- It holds one brow's servos out in front of a robot head's frame; one each for left and right, 20 a year.
- Datum: inner face of the two uprights, and the front upright's centre line.
- Uprights: 10 mm wide, 20 mm apart, with 3.1 mm holes for M3 screws.
- Servo cradle: back face 50.8 mm ahead of the datum line, centred 12.5 mm inboard of the uprights and 2.5 mm above the screws' height. It has two M3 holes, 10 mm apart, one above the other.
- The brow's front is 84 mm ahead of the front upright and should wander no more than about 1 mm.
- The opposite brow's support comes within 31 mm inboard.
- Loads: about 35 g, and 0.13 N m at servo stall about a crosswise axis.

A brow far ahead of two close screws magnifies play. The two holes on the uprights are therefore drilled 3.1 mm, not left at the laser's 3.2. With 0.1 mm of slip at each, 20 mm apart, the brow still moves 0.1 + 84 x 0.2/20 = 0.9 mm. The cradle's screws add to that. With 3.2 mm holes in both parts each slips 0.2 mm, and 10 mm apart they let the cradle tip by 0.4/10. The brow's pivot, 28 mm outboard of them, then moves 28 x 0.4/10 = 1.1 mm more: about 2 mm in all, twice what is allowed. So the cradle must be held square to the strip while its screws are tightened, which leaves 0.9 + 0.2 = 1.1 mm.

The support is a 10 x 2 mm strip of 5052 aluminium, laser-cut and bent once. It runs 75.8 mm along the uprights, then turns inward. Standing on edge it is stiff against the servo's torque: 130 N mm on 32 mm³ gives 4 MPa. The turned end is twisted by the same torque: 130 N mm on 0.29 x 10 x 2² = 11.6 mm³ gives 11 MPa, still little for this aluminium.

The turned end widens to 25 mm for four holes at 5 mm pitch. The cradle sits 2.5 mm above the strip's middle and uses the top hole and the third. Turned over for the other side, the part offers the same pair, so one shape serves both.

The model, in build123d:

```python
"""Brow support. The cradle takes the top hole of the four and the third, on either side of the head.

The model lies with z = 0 on the uprights' inner faces and z pointing inboard. Its x points forward, from x = 0 at the cradle's back face,
50.8 mm ahead of the front upright's centre line; y = 0 is the screws' height. The constants in _Y and _YS, and front in support(),
are measured backward from the front upright's centre line instead."""

from build123d import *

FIT_HOLE = 3.1  # drilled in a jig, so that two M3 screws locate what they hold
NUT_H = 2.4  # ISO 4032 M3
GRID = 5
MICRO = dict(length=22.8, width=11.6, ears=32.3, ear_t=2, pitch=28, across=0, hole=2.2, up=4, down=15, axis=5.8, core=1.1,
             boss=11.2, boss_h=5, gear=5.6, spline=4.8, teeth=21, spline_h=3, screw=2, screw_depth=4)
UPRIGHT_X = 30.5
UPRIGHT_YS = (0, 20)
STRIP_W, STRIP_T, STRIP_PITCH, STRIP_HOLE, STRIP_CORNER = 10, 2, 10, 3.2, 1.5
BEND_ROOM = 4 * STRIP_T + STRIP_HOLE / 2  # from a corner to the nearest hole
STRIP_REAR = UPRIGHT_YS[1] + STRIP_PITCH / 2
CRADLE_T = 0.8
CRADLE_PLAY = 0.2
FORK_ROOT = CRADLE_T + NUT_H  # level with the cradle's two nuts
CRADLE_BACK = FORK_ROOT + CRADLE_PLAY + MICRO["width"] / 2
MOUTH_SEAM = 0.4
BROW_Y = -60
BROW_EARS_X = 23
BROW_CRADLE_X = BROW_EARS_X - STRIP_W / 2


def angle(leg, flange, y0, y1, t):
    """Sheet with one square bend along y, at a radius of its thickness: the leg lies on z = 0 toward -x, the flange's outer face is x = 0."""
    with BuildPart() as bent:
        with BuildSketch(Plane.XZ.offset(-y1)) as section:
            Polygon((-leg, 0), (0, 0), (0, flange), (-t, flange), (-t, t), (-leg, t), align=None)
            fillet(section.vertices().sort_by_distance((0, 0, 0))[0], 2 * t)
            fillet(section.vertices().sort_by_distance((-t, t, 0))[0], t)
        extrude(amount=y1 - y0)
    return bent.part


def bent_strip(leg, flange, leg_holes, flange_holes, fit_holes=()):
    """Perforated strip with one bend; the holes are measured from the corner's outside."""
    with BuildPart() as strip:
        add(angle(leg, flange, -STRIP_W / 2, STRIP_W / 2, STRIP_T))
        fillet(strip.edges().filter_by(Axis.Z).group_by(Axis.X)[0] + strip.edges().filter_by(Axis.X).group_by(Axis.Z)[-1], STRIP_CORNER)
        for d in leg_holes:
            with Locations((-d, 0, STRIP_T)):
                Hole((FIT_HOLE if d in fit_holes else STRIP_HOLE) / 2, STRIP_T)
        for d in flange_holes:
            with Locations(Plane.YZ), Locations((0, d)):
                Hole(STRIP_HOLE / 2, STRIP_T)
    return strip.part


def with_crosspiece(bent, height, size, holes):
    """A bent strip whose flange widens at this height, for two screws that clock what it carries."""
    with BuildPart() as strip:
        add(bent)
        with BuildSketch(Plane.YZ):
            with Locations((0, height)):
                RectangleRounded(*size, STRIP_CORNER)
        extrude(amount=-STRIP_T)
        with Locations(Plane.YZ), Locations(*[(across, height + along) for across, along in holes]):
            Hole(STRIP_HOLE / 2, STRIP_T)
    return strip.part


def strip_holes(first):
    """A row of holes from this far off a corner toward it."""
    return [first - k * STRIP_PITCH for k in range(int((first - BEND_ROOM) / STRIP_PITCH) + 1)]


def support(front, flange, flange_holes):
    """A strip that runs forward along both uprights to y = front, and turns aside there."""
    return bent_strip(STRIP_REAR - front, flange, strip_holes(UPRIGHT_YS[1] - front), flange_holes, [y - front for y in UPRIGHT_YS])


cross = UPRIGHT_X - BROW_CRADLE_X
strip = support(BROW_Y + CRADLE_BACK, UPRIGHT_X - MOUTH_SEAM, [cross + STRIP_PITCH + 1.5])

result = with_crosspiece(strip, cross, (3 * GRID + STRIP_W, STRIP_W), [((k - 1.5) * GRID, 0) for k in range(4)])
```
